An arm of a folding drone, from hinge to rotor. Datum: hinge axis, x out to the rotor; z from the feet.

Hinge: it turns on an 8.4 mm spigot, 2.9 mm high, on a face at z 21.2, under a bearing face at z 28.4. A notch stops a neck 9 mm wide.

Rotor at x 67: a bush, 4 mm across and 1.5 mm long, its top at z 25.8; below it a 10.8 mm gear, z 22.1 to 23.8. The propeller starts at z 26.6. Motor at x 73.3: a 7 mm can, head at z 21.3, with a 2.9 mm pinion up to z 24.2 on a 0.8 mm shaft up to z 26.3. The gear centres mustn't open.

A cover closes the arm from below, at z 14.8 under the rotor, with screws at x 27 and at (59.7, ±6.7). It grips the motor's foot. From x 20 towards the hinge it is a springy tongue, which holds the arm open or folded and bears up against the arm at x 20, z 24.7. Two 0.8 mm leads run from motor to hinge.

Load: 0.43 N lift, plus handling. The motor needs air. 100,000 a year.

Lift is small: 0.43 N × 67 mm is 29 N mm at the hinge. Handling and low weight decide, so the arm is a thin channel, open below, with 1.1 mm walls. It is moulded in ABS, which takes everyday knocks, and pulled along the rotor axis.

The hinge end is a ring 7 mm high, which leaves 0.2 mm of end play. A 4 mm slot in its outer side lets the leads in, with 1.9 mm of ring left above.

At the other end a round pod, 18 mm across, covers the gear. The bush is pressed into a boss of its deck, and the motor's head lies in a 7 mm seat in the same piece, open towards the gear. One moulding therefore keeps the 6.3 mm between the shafts from opening; the cover's grip on the motor keeps it from closing.

Windows in the deck and six slots in the beam let air past the motor. A rib at x 20 backs the cover, and three bosses take its screws.

The model, in build123d:

```python
"""Rear left arm."""

import math
from dataclasses import dataclass
from functools import cache
from build123d import *

DRAFT = 1.0
GRIP = 0.02  # interference a side of what is pressed into plastic
SMALL_PILOT = 1.1
TINY_PILOT = 0.95
BOSS_R = 1.7
RING_R, RING_BORE_R, RING_H = 5.4, 4.3, 7
RING_PLAY = 0.2
NECK_LIFT = 0.7
ARM_WALL, NECK_Y, BEAM_Y, ARM_EDGE_R, CREASE_SKEW = 1.1, 4.5, 5.1, 0.9, 0.55
RING_SLOT_Y, RING_SLOT_H = 2, 5.1  # the leads' way through the ring
COVER_SCREW_X = 27
COVER_BOSS_H = 2
TONGUE_ROOT_X = 20
TONGUE_T = (1.3, 2.6)
FULCRUM = (1.2, 1.5)
VENT, VENT_FIRST, VENT_PITCH, VENT_Y = (2.4, 1.7), 11.4, 3.9, 2.1
POD_R = 9.1
POD_WALL = 1.05
POD_SEAM = 11.5
WINDOW_R, SPOKE_W, DECK_HOLE_RADIUS = (3.25, 5.9), 1.1, 7.1
POD_LUG, POD_LUG_TOP = [(11, 4.5, 3.4), (6, 4.5, 0.3)], 1.5
POD_SCREWS, POD_BOSS_TOP = [(-7.3, 6.7), (-7.3, -6.7)], 4.4
MOTOR_D = 7
MOTOR_SHAFT_D = 0.8
MOTOR_FACE = 5
MODULE = 0.3
PINION_TEETH = 7
GEAR_TEETH = 35
PINION_TIP_D = 2.9
PINION_L = 2.1
GEAR_CENTRES = MODULE * (PINION_TEETH + GEAR_TEETH) / 2
GEAR_TOP = 2.5
GEAR_L = 1.7
GEAR_FOOT = GEAR_TOP + GEAR_L
BUSH_BORE, BUSH_D, BUSH_L, BUSH_TOP = 2, 4, 1.5, 0.5


@dataclass(frozen=True)
class Arm:
    """The sizes of a left arm; the right one is its mirror image."""
    pivot: tuple  # the hinge's place in the drone, x to the nose and y to the left; the model has the hinge at 0, 0
    heading: float  # open, anticlockwise from the drone's nose
    fold: float  # turn that closes it
    stow: float  # turn of the hub, from across the arm, that lays the blades beside the body
    length: float
    ear_z: float  # face of the lower ear
    pod_z: float
    beam: tuple  # x, skew of the crease, half width, top
    underside: tuple  # x, z between neck and pod
    foot_half: float
    facing: int  # of its motor's plug: 1 to the nose, -1 to the tail

    @property
    def ring_z(self):
        return self.ear_z + RING_PLAY

    @property
    def seam_z(self):
        return self.pod_z - POD_SEAM

    @property
    def neck_z(self):
        return self.ring_z + NECK_LIFT

    @property
    def boss_z(self):
        """Where the cover meets the boss of its screw."""
        return self.underside_z(COVER_SCREW_X) + COVER_BOSS_H

    def underside_z(self, x):
        (x0, z0), (x1, z1) = next(stretch for stretch in zip(self.underside, self.underside[1:]) if x <= stretch[1][0])
        return z0 + (z1 - z0) * max(x - x0, 0) / (x1 - x0)


REAR = Arm(pivot=(-42, 26.5), heading=132, fold=-121, stow=-8, length=67, ear_z=21.2, pod_z=26.3, foot_half=4, facing=-1,
           beam=((2, 0, NECK_Y, 28.4), (8, 0, NECK_Y, 28.4), (18, -CREASE_SKEW, NECK_Y, 28.4), (23, -CREASE_SKEW, BEAM_Y, 26.9), (61, 0, BEAM_Y, 22.7)),
           underside=((22, 22.1), (30, 19.6), (35, 17.4), (56, 14.8)))


def slope(angle):
    return math.tan(math.radians(angle))


def both_sides(half):
    """A whole outline from its left half."""
    return [*half, *[(x, -y, r) for x, y, r in reversed(half) if y]]


def oblong(x0, x1, half, radius=0.0, y=0.0):
    return [(x1, y - half, radius), (x1, y + half, radius), (x0, y + half, radius), (x0, y - half, radius)]


def outline(corners, z, inset=0.0):
    """The wire round anticlockwise corners at height z, moved inward by inset."""
    points, bends = [Vector(x, y, z) for x, y, _ in corners], []
    for k, (point, (_, _, radius)) in enumerate(zip(points, corners)):
        come, go = (point - points[k - 1]).normalized(), (points[(k + 1) % len(points)] - point).normalized()
        turn = math.atan2(come.cross(go).Z, come.dot(go))
        inward, hand = Vector(0, 0, 1).cross(come + go), math.copysign(1, turn)
        point += inward * (inset / (1 + come.dot(go)))
        radius = radius and max(radius - hand * inset, 0.25)
        reach = radius * math.tan(abs(turn) / 2)
        bends.append((point - come * reach, point + inward.normalized() * (hand * radius * (1 / math.cos(turn / 2) - 1)), point + go * reach, radius))
    edges = []
    for (start, middle, end, radius), following in zip(bends, bends[1:] + bends[:1]):
        edges += [Edge.make_three_point_arc(start, middle, end)] if radius else []
        edges.append(Edge.make_line(end, following[0]))
    return Wire(edges)


def drafted(corners, base, tip, inset=0.0, draft=DRAFT):
    """A prism that has the outline's size at height base and narrows towards tip."""
    return Solid.make_loft([outline(corners, base, inset), outline(corners, tip, inset + abs(tip - base) * slope(draft))], ruled=True)


def post(at, base, tip, radius, draft=0.6):
    """A round boss, or the pin that cores a hole: radius at its tip, wider at its base."""
    plane = Plane((*at, base), z_dir=(0, 0, tip - base))
    if not draft:
        return Solid.make_cylinder(radius, abs(tip - base), plane)
    return Solid.make_cone(radius + abs(tip - base) * slope(draft), radius, abs(tip - base), plane)


def across(points, half):
    """A side profile (x, z), run across from -half to half."""
    return Solid.extrude(Face(Wire.make_polygon([(x, -half, z) for x, z in points])), (0, 2 * half, 0))


def under(line, half=90, depth=-30):
    """All that lies below a side line."""
    return across([*line, (line[-1][0], depth), (line[0][0], depth)], half)


def beam_section(arm, station, wall):
    x, skew, half, top = station
    low, radius = arm.seam_z - 1 - wall, ARM_EDGE_R - 0.55 * wall
    wide = lambda z: half - wall - (z - arm.neck_z) * slope(DRAFT)
    at = lambda y, z: (x + skew * y, y, z)
    high = top - wall
    side, crest, bulge = wide(high - radius), wide(high - radius) - radius, radius * math.sqrt(0.5)
    edges = [Edge.make_line(at(-wide(low), low), at(wide(low), low)), Edge.make_line(at(wide(low), low), at(side, high - radius)),
             Edge.make_three_point_arc(at(side, high - radius), at(crest + bulge, high - radius + bulge), at(crest, high)),
             Edge.make_line(at(crest, high), at(-crest, high)),
             Edge.make_three_point_arc(at(-crest, high), at(-crest - bulge, high - radius + bulge), at(-side, high - radius)),
             Edge.make_line(at(-side, high - radius), at(-wide(low), low))]
    return Wire(edges)


@cache
def beam(arm, wall=0.0):
    """The arm between ring and pod; with wall, the channel in it."""
    return Solid.make_loft([beam_section(arm, station, wall) for station in arm.beam], ruled=True)


def below_arm(arm):
    """All that lies under the arm's lower edge, which is also where its cover lies."""
    return under([(-30, arm.neck_z), *arm.underside, (arm.length + 35, arm.seam_z)], 35)


def pod_corners(arm, half):
    return [(arm.length + x, y, r) for x, y, r in both_sides(half)]


def pod_room(arm, wall=POD_WALL):
    return post((arm.length, 0), arm.seam_z - 1, arm.pod_z - wall, POD_R - wall - 0.2, DRAFT)


def motor_relief(arm, more=0.0):
    """The can's head lies against it, so the moulding that holds the upper bush also keeps the gears' centres from opening."""
    return post((arm.length + GEAR_CENTRES, 0), arm.seam_z - 1, arm.pod_z - MOTOR_FACE + more, MOTOR_D / 2 + more)


def pinion_relief(arm, more=0.0):
    return post((arm.length + GEAR_CENTRES, 0), arm.seam_z - 1, arm.pod_z - GEAR_FOOT + PINION_L + 0.25 + more, PINION_TIP_D / 2 + 0.25 + more)


def ring_bore(arm, more=0.0):
    return post((0, 0), arm.ring_z - 1, arm.ring_z + RING_H, RING_BORE_R - 0.07 + more)


def left_arm(arm):
    rotor = (arm.length, 0)
    channel = beam(arm, ARM_WALL) - post((0, 0), arm.ring_z + RING_H + 1, arm.ring_z - 1, RING_R + 0.03)
    lead_slot = drafted(oblong(0, 2 * RING_R, RING_SLOT_Y), arm.ring_z - 1, arm.ring_z + RING_SLOT_H)
    with BuildPart() as pod:
        add(post(rotor, arm.seam_z, arm.pod_z, POD_R - 0.2, DRAFT))
        fillet(pod.edges().sort_by(Axis.Z)[-1], 0.8)
        add(drafted(pod_corners(arm, POD_LUG), arm.seam_z, arm.pod_z - POD_LUG_TOP))
        for x, y in POD_SCREWS:
            add(post((arm.length + x, y), arm.seam_z, arm.pod_z - POD_BOSS_TOP, BOSS_R))
    with BuildPart() as part:
        add(beam(arm))
        add(below_arm(arm), mode=Mode.SUBTRACT)
        add(pod.part)
        add(post((0, 0), arm.ring_z, arm.ring_z + RING_H, RING_R - 0.08))
        add([channel, lead_slot, pod_room(arm), motor_relief(arm), pinion_relief(arm), ring_bore(arm)], mode=Mode.SUBTRACT)
        # the fulcrum of the cover's tongue, the boss of the screw behind it, and the seat of the upper bush
        fulcrum = drafted(oblong(TONGUE_ROOT_X, TONGUE_ROOT_X + FULCRUM[0], FULCRUM[1]), arm.neck_z + TONGUE_T[1], arm.ring_z + RING_H, draft=-DRAFT)
        add([rib & beam(arm, ARM_WALL / 2) for rib in (fulcrum, post((COVER_SCREW_X, 0), arm.ring_z + RING_H, arm.boss_z, BOSS_R - 0.15))])
        add(post((COVER_SCREW_X, 0), arm.boss_z, arm.boss_z + 3, TINY_PILOT / 2, 0), mode=Mode.SUBTRACT)
        add(post(rotor, arm.pod_z - 0.3, arm.pod_z - BUSH_TOP - BUSH_L, WINDOW_R[0] - 0.2))
        add(post(rotor, arm.seam_z, arm.pod_z - BUSH_TOP, BUSH_D / 2 - GRIP, 0), mode=Mode.SUBTRACT)
        with BuildSketch(Plane.XY.offset(arm.pod_z - 1.5)):  # windows in the deck
            with Locations(rotor):
                Circle(WINDOW_R[1])
                with PolarLocations(WINDOW_R[1] - 1, 3, 60):
                    Rectangle(WINDOW_R[1], SPOKE_W, mode=Mode.SUBTRACT)
                Circle(WINDOW_R[0], mode=Mode.SUBTRACT)
                Circle(BUSH_BORE / 2 + 0.25)
                with Locations((GEAR_CENTRES, 0)):
                    Circle(MOTOR_SHAFT_D / 2 + 0.4)
                with PolarLocations(DECK_HOLE_RADIUS, 4, 45):
                    Circle(0.55)
        extrude(amount=2, mode=Mode.SUBTRACT)
        with BuildSketch(Plane.XY.offset(arm.seam_z + 3)):
            with Locations((arm.length - VENT_FIRST - VENT_PITCH, 0)), GridLocations(VENT_PITCH, 2 * VENT_Y, 3, 2):
                SlotOverall(*VENT)
        extrude(amount=10, mode=Mode.SUBTRACT)
        for x, y in POD_SCREWS:
            add(post((arm.length + x, y), arm.seam_z, arm.pod_z, SMALL_PILOT / 2, 0), mode=Mode.SUBTRACT)
    return part.part


@cache
def make_rear_left_arm():
    return left_arm(REAR)


result = make_rear_left_arm()
```
